This small strut braces a sensor guard on the robot's nose, so that a knock from the front does not fold it backwards.

The guard's top bar is a level steel rod, 7.94 mm thick. Behind it, 97 mm from the bar's centre line, is a vertical socket in the nose's plastic cover, 8.1 mm wide and 14 mm deep. The socket's mouth is 15 mm lower than the bar's centre. The strut goes from the socket to the back of the bar and is welded there. Assume a push of 100 N on the guard, shared by two struts. The robot has two guards, so make it 160 a year.

The strut is a rod with a single right-angle bend: up out of the socket, then level to the back of the bar. Arriving level, it takes a push from the front along its length.

It is mild steel, which welds well to the bar, and 7.94 mm thick to suit the socket. The 12 mm bend starts 3 mm above the socket's mouth, so the straight end goes in to its full 14 mm. The other end is cut square where it touches the bar, 4 mm behind the bar's centre line.

Half of the 100 N, 15 mm above the socket, bends the rod with 750 N·mm, or about 15 MPa, so the plastic socket is the weaker part. The rod is bent cold, and painted once the guard is welded.

The part in build123d (millimetres):

```python
"""Guard stay, in the plane x = 0. z is measured from the floor, with the socket's mouth at DECK_Z; y is measured from the robot's middle, with the front toward -y."""

from functools import cache
from build123d import *

DECK_Z = 483
GUARD_D, GUARD_FOOT, GUARD_KNEE, GUARD_STAY_Y, GUARD_BEND = 7.938, (132, -414), (94, 498), -317, 12
GUARD_SOCKET = 14


def rod(points):
    """Round rod along a line of corners."""
    with BuildPart() as bar:
        with BuildLine() as path:
            FilletPolyline(*points, radius=GUARD_BEND) if len(points) > 2 else Line(*points)
        with BuildSketch(Plane(points[0], z_dir=Vector(points[1]) - Vector(points[0]))):
            Circle(GUARD_D / 2)
        sweep(path=path.line)
    return bar.part


GUARD_STAY = [(0, GUARD_STAY_Y, DECK_Z - GUARD_SOCKET), (0, GUARD_STAY_Y, GUARD_KNEE[1]), (0, GUARD_FOOT[1] + GUARD_D / 2, GUARD_KNEE[1])]


@cache
def make_guard_stay():
    return rod(GUARD_STAY)


result = make_guard_stay()
```
